A small motor lies on a toy car's 0.8 mm steel deck and must stay in mesh with a gear. Design the piece that holds it there. Datum: deck level under the shaft, at the motor's output face; x toward its tail, y toward the car's rear, z up.

- Motor: 20.4 mm across, 15.1 over the flats (15.4 at most), x 0 to 25.1; tail boss 10 mm across, to x 27.4. A brush holder, 8.6 mm wide, stands at x 20.5 to 24.1 up to z 16.6. Solder tags beside it, at y ±8, must stay reachable.
- Two foam pads, 10 × 5 × 1 mm, press on the upper flat at x 4.1 and 16.1, squeezed by 0.3 mm.
- Deck holes: M2 clearance at x 5 and 15, y ±15; 2.2 mm at x 10, y ±11.6.
- A battery box is set against this piece at y 19, its underside at z 2.
- Room: x −2.2 to 27.8.
- Knock: 30 N along y at the top.
- 50,000 a year.

The piece must place the motor along y, hold it down and survive the knock. It is an ABS moulding with a straight pull: a cover 27 × 24 × 17 mm on a foot at each end, 40 mm over both.

The knock makes 30 × 17 = 510 N·mm. One screwed foot, 27 × 1.7 mm in section, would see 39 MPa at its root, near the limit of ABS. Both feet are therefore screwed, which leaves about 11 MPa at the row of holes: 15 N, 5 mm away. Each has four counterbored holes at 5 mm pitch, of which two are used.

Two 2.05 mm pegs enter the deck and fix the gear centres. The pocket is open at the output end. A 4.9 mm notch in the roof catches the brush holder, so the motor cannot slide out, and leaves the tags open for soldering. Shallow seats in the roof locate the pads. A fence on the rear foot, its top 5.5 mm above the deck, gives the box its stop.

The part in build123d (millimetres):

```python
"""Motor bracket. Origin on the deck, under the middle of the roof.

x runs toward the motor's output, against the brief's x: the output face is at x 13.5 here. y and z run as in the brief.
"""

from math import radians, tan
from build123d import *

DRAFT = 0.6  # degrees; shallow faces have none
SLOPE = tan(radians(DRAFT))
LEAD_IN = 0.3
DOWN = (Align.CENTER, Align.CENTER, Align.MAX)
DECK_ROWS = 10  # between the two rows
MOTOR_FLATS = 15.1
BRACKET_W, BRACKET_L, BRACKET_H = 27, 24, 17
BRACKET_WALL, POCKET_H = 1.65, 15.5
FEET_L, FOOT_T = 40, 1.7
FOOT_HOLE_X = (-6.5, -1.5, 3.5, 8.5)
FOOT_HOLE_Y = 15
FOOT_HOLE_D, FOOT_SEAT_D, FOOT_SEAT_DEPTH = 2.2, 3.7, 0.5
ROOF_OPENING_L = 20
ROOF_WINDOW_X, ROOF_WINDOW_W = 3.4, 4.8
TAG_NOTCH_W = 4.9
BOSS_SLOT_W = 10.5
PAD_L, PAD_W, PAD_T, PAD_CORNER_R = 10, 5, 1, 0.5  # two foam pads under the roof press the motor onto the deck with about 8 N
PAD_PITCH, PAD_SQUEEZE, PAD_PLAY = 12, 0.3, 0.2
DOWEL_D, DOWEL_L, DOWEL_Y = 2.05, 1.5, 11.6  # two moulded pegs enter the deck and fix the gears' centres
FENCE_L, FENCE_T, FENCE_H = 14, 1.2, 5.5  # on the rear foot; the box is set against it
BOX_LAP = 1  # over the bracket's rear foot
BRACKET_X = DECK_ROWS / 2 - FOOT_HOLE_X[-1]
PADS = [ROOF_WINDOW_X + side * PAD_PITCH / 2 for side in (-1, 1)]  # on the bracket
PAD_TOP = MOTOR_FLATS + PAD_T - PAD_SQUEEZE


def drafted(width, length, x, y, z0, z1, corner=0, draft=DRAFT):
    """A block that stands on z0 and narrows toward z1 by the mould's draft."""
    with BuildPart() as block:
        with BuildSketch(Plane.XY.offset(z0)):
            with Locations((x, y)):
                RectangleRounded(width, length, corner) if corner else Rectangle(width, length)
        extrude(amount=z1 - z0, taper=draft)
    return block.part


def bracket_room():
    """The motor's pocket, open toward the gear, with the pads' seats in its roof, and the slot for the cap's boss."""
    with BuildPart() as room:
        add(drafted(BRACKET_W, BRACKET_L - 2 * BRACKET_WALL, BRACKET_WALL, 0, 0, POCKET_H))
        with BuildSketch(Plane.XY.offset(POCKET_H)):
            with Locations(*[(x, 0) for x in PADS]):
                RectangleRounded(PAD_W + 2 * PAD_PLAY, PAD_L + 2 * PAD_PLAY, PAD_CORNER_R)
        extrude(amount=PAD_TOP - POCKET_H)
        add(drafted(3 * BRACKET_WALL, BOSS_SLOT_W, (BRACKET_WALL - BRACKET_W) / 2, 0, 0, BRACKET_H))
    return room.part


notch_x = BRACKET_WALL + POCKET_H * SLOPE + (TAG_NOTCH_W - BRACKET_W) / 2
with BuildPart() as bracket:
    add(drafted(BRACKET_W, BRACKET_L, 0, 0, 0, BRACKET_H))
    add(drafted(BRACKET_W, FEET_L, 0, 0, 0, FOOT_T, corner=0.5))
    add(drafted(FENCE_L, FENCE_T, -BRACKET_X, FEET_L / 2 - BOX_LAP - FENCE_T / 2, FOOT_T, FENCE_H, corner=0.3))
    with Locations(*[(-BRACKET_X, row * DOWEL_Y) for row in (-1, 1)]):
        Cylinder(DOWEL_D / 2, DOWEL_L, align=DOWN)
    chamfer(bracket.edges().group_by(Axis.Z)[0], LEAD_IN)
    add(bracket_room(), mode=Mode.SUBTRACT)
    with BuildSketch(Plane.XY.offset(POCKET_H)):
        with Locations((ROOF_WINDOW_X, 0)):
            Rectangle(ROOF_WINDOW_W, ROOF_OPENING_L)
        with Locations((notch_x, 0)):  # the brush holder stands in this notch and keeps the motor in
            Rectangle(TAG_NOTCH_W, ROOF_OPENING_L)
    extrude(amount=BRACKET_H, mode=Mode.SUBTRACT)
    with Locations(*[(x, y, FOOT_T) for x in FOOT_HOLE_X for y in (-FOOT_HOLE_Y, FOOT_HOLE_Y)]):
        CounterBoreHole(FOOT_HOLE_D / 2, FOOT_SEAT_D / 2, FOOT_SEAT_DEPTH, FOOT_T)

result = bracket.part
```
